Job: hold two guide rollers above the top of a fork truck's outer mast rail, one on each side. The inner mast slides between the rollers.

Datum: x forward from the rail's rear face, z up from its top end. The rail is 131 deep, with a web of 12 in line with the bracket.

Each roller hangs on a bolt through an eccentric bush, body 24 and flange 32, which must turn for setting and is then clamped. The bush centres are at x = 37.1 and 137.5, z = 53.5. The rollers run on the inner side, their middle 18.5 from the bracket's inner face.

The rear roller pushes rearward with up to 14 kN, at full lift with the load off centre. The mast's top plate comes down to z = 147.

Indoors, 5 to 40 °C. Make 600 a year.

The bracket continues the rail's web, so it is 12 mm S355 plate, laser-cut and welded on the rail's end. The web then carries the load straight down.

The roller runs beside the plate: 14 kN x 24.5 mm to mid-plate is 343 N m of twist about the upright. Over the 131 x 12 foot that gives about 58 MPa in shear. Bending at the foot, 14 kN x 55 mm, adds 22 MPa.

The front bush sits 6.5 mm ahead of the rail, so the plate overhangs it by 48.5. A lip drops 20 mm down the rail's front and gives the overhang its own seam. The nose is rounded at R40 and leaves 30 mm of metal ahead of the hole.

Both holes are reamed to 24, so the bushes turn with hardly any slack. The top edge is at 100 along its whole length, 47 mm under the top plate at its lowest. A finger needs 25 mm there: an edge at 140 would leave 7 mm, which is 18 mm short, and could crush it. At 100 there is still 34.5 mm of metal above the rear hole.

The part in build123d (millimetres):

```python
"""Roller bracket, drawn flat in the truck's measures: x runs forward, y is the height, z the plate's thickness. The rail's rear face is at x = 26.5, its top end at y = 1850."""

import math
from build123d import *

MAST_X = 92
OUTER_D = 131
OUTER_T = 12
OUTER_TOP = 1850
MAST_FRONT = MAST_X + OUTER_D / 2
MAST_REAR = MAST_X - OUTER_D / 2
CARRIAGE_ROLLER_D = 88
TRACK_PLAY = 0.2  # between each roller and the inner mast's strip, which runs between them
TOP_ROLLER_X = 164
TOP_ROLLER_Z = 1905
BRACKET_TOP = 1950  # 47 under the inner mast's top plate at its lowest, so it crushes no finger there
BUSH_D = 24
THROW = 1.5
STRIP_T = 12
STRIP_X = TOP_ROLLER_X - CARRIAGE_ROLLER_D / 2 - TRACK_PLAY
REAR_ROLLER_X = STRIP_X - STRIP_T - TRACK_PLAY - CARRIAGE_ROLLER_D / 2  # the load leans the strip on this roller: 2.5 kN when lowered, 14 kN at full lift


def sin(a):
    return math.sin(math.radians(a))


def tan(a):
    return math.tan(math.radians(a))


def holes(d, places, mode=Mode.SUBTRACT):
    with Locations(*places):
        Circle(d / 2, mode=mode)


def figure(*points):
    """A face inside corners (u, v) or (u, v, radius)."""
    edges, marks = [], []
    for a, b, c in zip(points[-1:] + points[:-1], points, points[1:] + points[:1]):
        here = Vector(b[:2])
        if len(b) == 2:
            marks.append((here, here))
            continue
        back, on = (Vector(a[:2]) - here).normalized(), (Vector(c[:2]) - here).normalized()
        half = back.get_angle(on) / 2
        marks.append((here + back * b[2] / tan(half), here + on * b[2] / tan(half)))
        edges.append(Edge.make_three_point_arc(marks[-1][0], here + (back + on).normalized() * (b[2] / sin(half) - b[2]), marks[-1][1]))
    edges += [Edge.make_line(p[1], q[0]) for p, q in zip(marks, marks[1:] + marks[:1]) if (p[1] - q[0]).length > 1e-6]
    face = Face(Wire(edges))
    return face if face.normal_at().Z > 0 else -face


nose = TOP_ROLLER_X + 42
with BuildPart() as bracket:
    with BuildSketch():
        add(figure((MAST_REAR, OUTER_TOP), (MAST_FRONT, OUTER_TOP), (MAST_FRONT, OUTER_TOP - 20), (MAST_FRONT + 10, OUTER_TOP - 20), (nose, TOP_ROLLER_Z - 25, 40),
                   (nose, BRACKET_TOP, 40), (MAST_REAR, BRACKET_TOP, 5)))
        holes(BUSH_D, [(x, TOP_ROLLER_Z - THROW) for x in (TOP_ROLLER_X, REAR_ROLLER_X)])
    extrude(amount=OUTER_T)

result = bracket.part
```
